Ultrasonic parking probes look out sideways from a welded steel cab. Each needs a small holder low on the cab's side.

The holder stands on a 3 mm steel foot strip; its top is the datum for height. An upright post of 15.9 mm square steel tube stands beside it, its outer face flush with the strip's outer edge. The probe's axis is horizontal, square to the vehicle's side, 36 mm above the strip and 20 mm from the post's near face. The probe's head must bear on a surface flush with the strip's outer edge.

The probe has a 24 mm threaded barrel, 16 mm long, a 32 mm head outside and a ring nut inside, 31 mm across and 6 mm thick. It weighs about 30 g.

Students knock against it now and then. 800 a year.

With strip below and post beside, the holder can be welded along two edges. That makes a thin flat plate stiff enough against knocks without a fold or rib.

It is laser-cut from 1.9 mm S235, like the steel it is welded to. With the 6 mm nut this uses about half of the barrel's 16 mm.

The plate is 40 mm wide, so with the probe in its middle one edge just reaches the post. The 24.3 mm hole sits 36 mm up. Around it the metal reaches 20 mm to each side, enough to back the 32 mm head and the 31 mm nut fully.

The top ends at 57 mm, 21 mm above the probe's axis, and its corners are rounded to 10 mm because people brush past. It is symmetrical, so one piece fits either side of a post. It is powder coated with the cab.

The model, in CadQuery:

```python
"""Probe tab."""

import cadquery as cq

THIN = 1.9
SHEET = 3.04
DECK_Z = 484
FOOT_TOP = DECK_Z + SHEET
PROBE_BARREL = 24
PROBE_Z = 523
PROBE_TAB = (40, 57)

tab = (
    cq.Workplane("XZ")
    .rect(*PROBE_TAB)
    .extrude(THIN / 2, both=True)
    .translate((0, 0, PROBE_TAB[1] / 2))
    .edges("|Y and >Z")
    .fillet(10)
)

barrel = (
    cq.Workplane("XZ")
    .center(0, PROBE_Z - FOOT_TOP)
    .circle((PROBE_BARREL + 0.3) / 2)
    .extrude(THIN, both=True)
)

result = tab.cut(barrel)
```
